In the rear of an acrylic camera sphere a round plug fills a 50 mm hole and brings the cable in. We need a part on the plug's inner end that does two jobs: carry a circuit board, and stop the plug being pulled out by a tug of 100 N on the cable. It must not clamp the acrylic.

Datum: the plug's flat inner end, on its axis. The dome's inside is a sphere of 156 mm radius whose centre lies 149.3 mm inward from that face. The plug has three M4 threads on a 32 mm circle, at 90, 210 and 330 degrees, and a 4 mm lead comes out of its middle.

The board is 80 mm square, held by M3 screws on a 54 mm square over 5 mm spacers. The air inside is dry. Ten a year.

One flat disc can do both jobs if it is wider than the hole and just misses the dome. At 45 mm from the axis the dome's inside lies √(156² − 45²) = 149.37 mm from its centre. The disc's face lies at 149.3. So a 90 mm disc would have 0.07 mm of clearance, and that only at the nominal sizes. With an ordinary ±0.2 mm on the plug's length and as much on the dome's wall, it could come 0.33 mm too close, and its screws would then clamp the acrylic. So the disc is 86 mm wide. At its rim the dome's inside lies at √(156² − 43²) = 149.96 mm, which gives 0.66 mm of clearance and leaves 0.26 mm at the worst. The disc is still far wider than the hole, and catches the plug after about a millimetre at most.

I laser-cut it from 3 mm 5052-H32. The four M3 threads for the board are drilled and tapped in a jig, since 3 mm gives six turns of thread and saves loose nuts in a closed sphere. They keep 3.3 mm of metal to the rim.

A 16 mm hole in the middle passes the lead. The three 4.5 mm holes for the plug's screws leave almost 6 mm between them and it.

The model, in CadQuery:

```python
"""Board carrier."""

import cadquery as cq

CLEAR = {4: 4.5}  # ISO 273 medium

CARRIER_D = 86  # wider than the plug's hole, yet clear of the dome at the worst tolerances
CARRIER_T = 3
CAMERA_BOARD_PITCH = 27

# Threads are plain, at the major diameter.
result = (
    cq.Workplane("XY")
    .circle(CARRIER_D / 2)
    .circle(8)
    .extrude(CARRIER_T)
    .faces(">Z")
    .workplane(origin=(0, 0, CARRIER_T))
    .polarArray(16, 90, 360, 3)
    .hole(CLEAR[4])
    .faces(">Z")
    .workplane(origin=(0, 0, CARRIER_T))
    .rarray(2 * CAMERA_BOARD_PITCH, 2 * CAMERA_BOARD_PITCH, 2, 2)
    .hole(3)
)
```
